Once a stator coil is in its slot, something has to close the slot and keep the wires out of the air gap. That is this part; a motor has 24 slots, and we build 1,500 motors a year.

Radii are from the motor's axis. The tooth tips' inner shoulders lie at radius 51.5, with a 2.5 mm mouth between them. The slot already has a paper liner that runs up to those shoulders. Inside it the slot is 8.0 mm wide there and widens by 0.26 mm per millimetre of depth. The liner is 76 mm long, 3 mm proud of the steel at both ends. The rotor's surface turns at radius 49.4.

The part slides in from one end over a full slot. The winding is tested at 1,500 V to the teeth, reaches 155 °C at most and is varnished afterwards. Every bit of depth comes off the copper.

A flat strip would close the mouth, but would leave a seam at each edge where a wire could reach the tooth. So the section is a U. Its crown lies against the tooth shoulders, and its two legs run 3 mm down inside the liner, which gives the voltage a lapped path on both flanks.

PEI keeps its stiffness at 155 °C and can be extruded. The constant section is cut to 76 mm, the liner's own length, so the lap continues past the steel at both ends.

The wall is 0.5 mm, stiff enough to push in endwise, with 0.5 mm inside bends. The legs splay to follow the flanks, so they lie flat on the paper. Between them the coil still fills the slot, and over the crown only the 0.5 mm is lost.

The model, in build123d:

```python
"""Slot wedge."""

import math
from build123d import *

SHEET_T = 0.5
SHEETS = 140
STACK_L = SHEET_T * SHEETS
SLOTS = 24
TOOTH_W = 5
SLOT_TOP = 51.5
SLOT_PITCH = 360 / SLOTS
LINER_T, LINER_CUFF, WEDGE_T, WEDGE_BEND, WEDGE_LAP, VARNISH = 0.25, 3, 0.5, 0.5, 3, 0.02
LINER_TOP = SLOT_TOP + VARNISH
COIL_INSET = LINER_T + 2 * VARNISH


def tan(angle):
    return math.tan(math.radians(angle))


def strip_run(start, heading, thickness, path):
    """Places along the middle of a bent strip, x ahead: at its start, then halfway through and at the end of each step. A step is a length, or a bend to the left: (angle, inside radius)."""
    places = [Pos(*start) * Rot(0, 0, heading)]
    for step in path:
        for _ in range(2):
            if isinstance(step, tuple):
                r = math.copysign(step[1] + thickness / 2, step[0])
                places.append(places[-1] * Pos(0, r) * Rot(0, 0, step[0] / 2) * Pos(0, -r))
            else:
                places.append(places[-1] * Pos(step / 2, 0))
    return places


def strip_section(start, heading, thickness, path):
    left, right = ([(place * Pos(0, way * thickness / 2)).position for place in strip_run(start, heading, thickness, path)] for way in (1, -1))
    edges = [Edge.make_three_point_arc(*side[2 * k:2 * k + 3]) if isinstance(step, tuple) else Edge.make_line(side[2 * k], side[2 * k + 2]) for side in (left, right) for k, step in enumerate(path)]
    face = Face(Wire([*edges, Edge.make_line(left[0], right[0]), Edge.make_line(left[-1], right[-1])]))
    return face if face.normal_at().Z > 0 else -face


def slot_half_width(u, inset):
    return u * tan(SLOT_PITCH / 2) - (TOOTH_W / 2 + inset) / math.cos(math.radians(SLOT_PITCH / 2))


LINER_L = STACK_L + 2 * LINER_CUFF
WEDGE_FOLD = 90 - SLOT_PITCH / 2
WEDGE_CROWN = 2 * (slot_half_width(LINER_TOP, COIL_INSET) - (WEDGE_BEND + WEDGE_T) * tan(WEDGE_FOLD / 2))
WEDGE_PATH = [WEDGE_CROWN / 2, (-WEDGE_FOLD, WEDGE_BEND), WEDGE_LAP]

with BuildPart() as wedge:
    extrude(strip_section((LINER_TOP + WEDGE_T / 2, 0), 90, WEDGE_T, WEDGE_PATH), amount=LINER_L)
    mirror(about=Plane.XZ)

result = wedge.part
```
